A drone pilot sets the angle of a small live-view camera by hand, from level to 20° up, and this part carries it. The camera's board is 14 mm square and 1 mm thick, with parts 9 mm square behind it; its front face sits 7.5 mm ahead of the pivot. The pivot is a pair of 2 mm screws in a fixed tongue 12.4 mm wide, which reaches 2.8 mm ahead of the pivot; wave washers of 4.2 mm stand 0.2 mm proud of each side of the tongue when pressed and give the friction. A fixed stop 5 mm wide waits 3.5 mm ahead of the pivot and up to 8 mm below it for the level position, and a face leaning by 20° starts 3 mm behind the pivot and 0.5 mm below it for the upper one. The front rim of a fixed lens hangs 10.2 mm above the pivot, 3.4 mm ahead of it, and a fixed circuit board lies 4.5 mm below the pivot, from 1.75 mm behind it; the part must clear both as it tilts. Make 1,000 a year.

It weighs next to nothing and carries a camera of under 2 g, so the walls can be as thin as PA12 powder prints soundly. Printing also spares a mould for the side holes.

The body is a frame 16 mm square and 4.5 mm deep. A pocket of 14.3 mm, 1.5 mm deep, takes the board from the front onto a 0.75 mm ledge, where it is glued; the 12.8 mm opening behind leaves room for its parts and wires.

Two ears, 1.6 mm thick, run back past the pivot. Their inner faces are 12.8 mm apart, which presses the washers to their working height, and a 0.5 mm chamfer at the rear edges lets them slide over. The 2.2 mm holes turn freely on the screws. The frame's rear face lies 3.5 mm ahead of the pivot and rests on the lower stop; the ears end 3 mm behind it and meet the leaning face at 20°. There the frame's top stays 0.4 mm clear of the lens, and the ears 0.4 mm clear of the circuit board.

The model, in CadQuery:

```python
"""Camera cradle. The origin lies on the pivot."""

import cadquery as cq

M2_CLEAR = 2.2
CRADLE_W, CRADLE_FRONT, CRADLE_L, EAR_T, EAR_BACK, EAR_LOW = 16, 8, 4.5, 1.6, 3, 3.3
PILOT_W = 14
PILOT_T = 1

front = CRADLE_L - CRADLE_FRONT
ear = (
    cq.Workplane("YZ", origin=(CRADLE_W / 2 - EAR_T, 0, 0))
    .polyline([(front, -EAR_LOW), (EAR_BACK, -EAR_LOW), (EAR_BACK, 5), (0.5, CRADLE_W / 2), (front, CRADLE_W / 2)])
    .close()
    .moveTo(0, 0)
    .circle(M2_CLEAR / 2)
    .extrude(EAR_T)
    .edges(">Y and <X")
    .chamfer(0.5)  # lead-in for the wave washers
)

face = cq.Workplane("XZ", origin=(0, -CRADLE_FRONT, 0))
cradle = (
    face.rect(CRADLE_W, CRADLE_W)
    .extrude(-CRADLE_L)
    .union(ear)
    .union(ear.mirror("YZ"))
    .cut(face.rect(PILOT_W + 0.3, PILOT_W + 0.3).extrude(-PILOT_T - 0.5))
    .cut(face.rect(CRADLE_W - 2 * EAR_T, CRADLE_W - 2 * EAR_T).extrude(-CRADLE_L))
)

result = cradle
```
